This piece joins a toy dog's front leg to its drive. Distances are outward from the middle plane.

- Crank: acetal, 12.0 mm across at 15.8 mm, tapering to 11.8 at 24.9. Its centre circles the shaft at 2.5 mm radius.
- Guide: a fixed 2 mm steel pin, 14 mm from the shaft's axis, must steer the leg's angle. Free space along it is 15.75 to 18.55 mm.
- Trunk wall: inner face at 27.4 mm, with a 14.5 mm hole round the shaft's axis.
- Leg: hub face at 33.6 mm. Its 5.85 mm square socket ends at 39.9 and stands at 45° to the line toward the guide pin. A 2.3 x 8 tapping screw on the crank's centre line reaches in to 34.1.
- Loads at the sole, 44 mm out, and 53 down and 21.5 toward the toes from the crank's centre line: 55 N upward, or 20 N fore-and-aft.
- One design for both sides; 400,000 a year.

Nylon is tough, and it runs well on an acetal crank. One moulding combines cup, arm and stem.

The cup has a 12.2 mm bore with the crank's own taper, a 1.4 mm wall and a 2.2 mm floor. It ends at 27.2 mm, just inside the trunk. Only the 8 mm stem passes the hole, where it circles without touching.

The arm is 2.4 mm thick, leaving 0.2 mm each side along the pin. As the crank turns, the pin's distance varies from 11.5 to 16.5 mm; the slot is 2.2 mm wide and has 0.4 mm to spare at each end.

The stem ends in a 5.8 mm square at 45° to the arm, which suits left and right. It is cored, so it moulds without a thick middle. At its root, 55 N × 17 mm / 49 mm³ = 19 MPa in bending. The same load also twists the stem, by 55 N × 21.5 mm = 1,180 N mm: 12 MPa of shear there, and 28 MPa in all (von Mises). Torsion in the square, about 25 MPa at 20 N and 27 MPa at 55 N, the latter with 16 MPa of bending besides and so 50 MPa in all, about where moist nylon yields, is the point to test.

The model, in FreeCAD:

```python
"""Front carrier. A cup on the crank, with an arm whose slot slides on the guide pin. Its square stands at 45 degrees, and so suits either side."""

import math

import FreeCAD as App
import Part
from FreeCAD import Vector

THROW, ARM = 2.5, 14  # throw of the eccentrics, and lever of each leg: the legs swing 21 degrees
GUIDE_ANGLE = 225  # the guide pin lies toward the toes, so that a front paw is down for just its backward stroke
DRAFT = 0.6
LEAD_IN = 0.4
GAP = 0.15  # between mouldings that meet
SLACK = 0.2
PILOT = 1.8
SCREW = 8
LEG_X = 40.3
HUB_IN = -6.7
KEY = 5.8
KEY_CORNER = 0.6
KEY_TOP = -0.4
ECCENTRIC, CRANK_X = 12, (15.8, 24.9)  # the steel shaft runs on inside the crank
CUP_WALL, CUP_END, FRONT_ARM, STEM_D, STEM_CORE = 1.4, 27.2, (7, 2.4), 8, 4.2
GUIDE_PIN = 2

UP, DOWN = Vector(0, 0, 1), Vector(0, 0, -1)


def tan(degrees):
    return math.tan(math.radians(degrees))


KEY_SHOULDER, KEY_END = LEG_X + HUB_IN, LEG_X + KEY_TOP
BORE_END = KEY_END - SCREW - 0.5
FRONT_X = CRANK_X[0] + GAP


def cone(z, way, d, length, draft=DRAFT):
    """d across at height z, and wider by the draft along its way."""
    return Part.makeCone(d / 2, d / 2 + length * tan(draft), length, Vector(0, 0, z), way)


def pilot(z, way, depth):
    """The hole in which a screw cuts its thread, from its mouth inward."""
    return cone(z, way, PILOT + 0.1, depth, -DRAFT)


def lead_in(z, d):
    """The chamfer at the mouth of a hole that runs upward from height z."""
    return Part.makeCone(d / 2 + 2 * LEAD_IN, d / 2 - LEAD_IN, 3 * LEAD_IN, Vector(0, 0, z - LEAD_IN))


def turned(*profile):
    """A polygon of (radius, z), revolved about z."""
    points = [Vector(r, 0, z) for r, z in profile]
    return Part.Face(Part.makePolygon(points + points[:1])).revolve(Vector(0, 0, 0), UP, 360)


def rounded_square(grown, z):
    """The outline of the key at height z, larger all round by grown."""
    half, radius = KEY / 2 - KEY_CORNER, KEY_CORNER + grown
    centres = [(half, half), (-half, half), (-half, -half), (half, -half)]
    arcs = [Part.ArcOfCircle(Part.Circle(Vector(x, y, z), UP, radius), i * math.pi / 2, (i + 1) * math.pi / 2)
            for i, (x, y) in enumerate(centres)]
    edges = []
    for i, arc in enumerate(arcs):
        edges.append(arc.toShape())
        edges.append(Part.LineSegment(arc.EndPoint, arcs[(i + 1) % 4].StartPoint).toShape())
    return Part.Wire(edges)


def key(turn):
    """The square with round corners that turns a leg, chamfered at its tip."""
    square = Part.makeLoft([
        rounded_square((KEY_END - KEY_SHOULDER) * tan(DRAFT), KEY_SHOULDER),
        rounded_square(LEAD_IN * tan(DRAFT), KEY_END - LEAD_IN),
        rounded_square(-LEAD_IN, KEY_END),
    ], True, True)
    return square.rotated(Vector(0, 0, 0), UP, turn)


def stem(root, turn=0):
    """A carrier's stem, which ends in the square for the leg."""
    piece = cone(KEY_SHOULDER, DOWN, STEM_D, KEY_SHOULDER - root).fuse(key(turn))
    return piece.cut(pilot(KEY_END, DOWN, KEY_END - BORE_END + 0.5))


def slot(y, separation, width, z, height):
    """A slot along y, centred on x = 0."""
    r, low, high = width / 2, y - separation / 2, y + separation / 2
    outline = Part.Wire([
        Part.LineSegment(Vector(r, low, z), Vector(r, high, z)).toShape(),
        Part.Arc(Vector(r, high, z), Vector(0, high + r, z), Vector(-r, high, z)).toShape(),
        Part.LineSegment(Vector(-r, high, z), Vector(-r, low, z)).toShape(),
        Part.Arc(Vector(-r, low, z), Vector(0, low - r, z), Vector(r, low, z)).toShape(),
    ])
    return Part.Face(outline).extrude(Vector(0, 0, height))


bore, floor, (wide, thick) = (ECCENTRIC + SLACK) / 2, CRANK_X[1] + 0.1, FRONT_ARM
taper, reach = (floor - FRONT_X) * tan(DRAFT), ARM + THROW

cup = turned((0, FRONT_X), (bore + CUP_WALL, FRONT_X), (bore + CUP_WALL - taper - 0.03, CUP_END),
             (STEM_D / 2 + 0.6, CUP_END), (STEM_D / 2 - 0.2, CUP_END + 0.8), (0, CUP_END + 0.8))

a, b = Vector(-bore, 0, FRONT_X), Vector(-wide / 2, -reach, FRONT_X)
c, d = Vector(wide / 2, -reach, FRONT_X), Vector(bore, 0, FRONT_X)
outline = Part.Wire([
    Part.LineSegment(a, b).toShape(),
    Part.Arc(b, Vector(0, -reach - wide / 2, FRONT_X), c).toShape(),
    Part.LineSegment(c, d).toShape(),
    Part.LineSegment(d, a).toShape(),
])
arm = Part.Face(outline).extrude(Vector(0, 0, thick))
arm = arm.cut(slot(-ARM, 2 * THROW + 0.6, GUIDE_PIN + SLACK, FRONT_X - 1, thick + 2))

piece = cup.multiFuse([stem(CUP_END, 270 - GUIDE_ANGLE), arm]).removeSplitter()
for hole in (cone(FRONT_X, UP, 2 * bore, floor - FRONT_X, -DRAFT),
             lead_in(FRONT_X, 2 * bore),
             cone(floor, UP, STEM_CORE, BORE_END - floor, -DRAFT)):
    piece = piece.cut(hole)

result = piece.removeSplitter()
Part.show(result)
```
